A servo motor turns a robot on its base through this gear, at up to 3,000 rpm and 17 N m peak, in grease. Measured from the shoulder of the motor shaft, the shaft is 22 mm in diameter and 49 mm long, with a 6 mm key and an M6 thread in its end; the mating gear has 91 teeth of module 1.5 and a 20° pressure angle, lies between 30 and 48 mm, and runs at a centre distance of 88.5 mm. The part goes in with the motor through a 48 mm bore, its play on the shaft adds to the robot's positioning error, and 1,500 are made yearly.

The centre distance fixes 27 teeth: 2 × 88.5 / 1.5 − 91. Their tips are 43.5 mm across and pass the 48 mm bore. The teeth run from 29 to 51 mm, so they cover the mating gear with a little to spare at each end.

At 17 N m the tooth force is 17 / 0.02025 = 840 N, a modest load. Wear matters more, since it becomes backlash, so the part is 16MnCr5, hobbed and case hardened. The bore is ground after hardening, which removes distortion from the fit on the shaft. Turning play comes from the key, so the keyway's width must be 6 P9, a tight fit, and is gauged after hardening too.

The hub is 34 mm across, below the 36.75 mm root circle, so the hob runs out freely over it. Between the keyway's corners and the root circle 4.3 mm of metal remains, but in the hub only 2.9 mm. That is enough: the key presses with 17 / 0.011 = 1,550 N, which over the hub's 29 mm makes about 18 MPa of shear. The length of 51 mm stands 2 mm past the shaft end, so an end washer can clamp the gear against the shoulder.

The part in CadQuery (millimetres):

```python
"""J1 pinion."""

from math import acos, cos, degrees, pi, radians, sin, tan
import cadquery as cq

LEAD_IN = 0.5
KEY_WIDTH, KEY_DEPTH = 6, 2.8  # DIN 6885, for the 22 mm shaft: width, depth in the hub
SHAFT = 22
MODULE = 1.5
PINION_TEETH = 27
BACKLASH = 0.05
PINION_WIDTH, PINION_LENGTH, PINION_HUB = 22, 51, 34


def polar(radius, angle):
    return radius * cos(radians(angle)), radius * sin(radians(angle))


def tip_radius(teeth):
    return MODULE * (teeth + 2) / 2


def spur_outline(teeth):
    """Involute teeth, 20 degrees; a tooth lies on the X axis."""
    pitch, angle = MODULE * teeth / 2, radians(20)
    base, root, tip = pitch * cos(angle), pitch - 1.25 * MODULE, tip_radius(teeth) + 0.1
    foot = max(base, root)

    def half_angle(r):
        a = acos(min(base / r, 1))
        return degrees((pi * MODULE / 2 - BACKLASH) / 2 / pitch + tan(angle) - angle - tan(a) + a)

    radii = [foot + (tip - foot) * k / 4 for k in range(5)]
    step = 360 / teeth
    sketch = cq.Workplane("XY").moveTo(*polar(root, -half_angle(foot)))
    for middle in (step * k for k in range(teeth)):
        rising = [polar(r, middle - half_angle(r)) for r in radii]
        falling = [polar(r, middle + half_angle(r)) for r in reversed(radii)]
        sketch = (
            sketch.lineTo(*rising[0])
            .spline(rising[1:], includeCurrent=True)
            .lineTo(*falling[0])
            .spline(falling[1:], includeCurrent=True)
            .lineTo(*polar(root, middle + half_angle(foot)))
            .threePointArc(polar(root, middle + step / 2), polar(root, middle + step - half_angle(foot)))
        )
    return sketch.close()


bore, hub, tip = SHAFT / 2, PINION_HUB / 2, tip_radius(PINION_TEETH)
shoulder = PINION_LENGTH - PINION_WIDTH

blank = (
    cq.Workplane("XZ")
    .polyline([
        (bore, LEAD_IN), (bore + LEAD_IN, 0),
        (hub - LEAD_IN, 0), (hub, LEAD_IN),
        (hub, shoulder), (tip, shoulder),
        (tip, PINION_LENGTH - LEAD_IN), (tip - LEAD_IN, PINION_LENGTH),
        (bore, PINION_LENGTH),
    ])
    .close()
    .revolve(360, (0, 0, 0), (0, 1, 0))
)
teeth = spur_outline(PINION_TEETH).extrude(PINION_LENGTH)
keyway = cq.Workplane("XY").box(bore + KEY_DEPTH, KEY_WIDTH, PINION_LENGTH, centered=(False, True, False))

result = blank.intersect(teeth).cut(keyway)
```
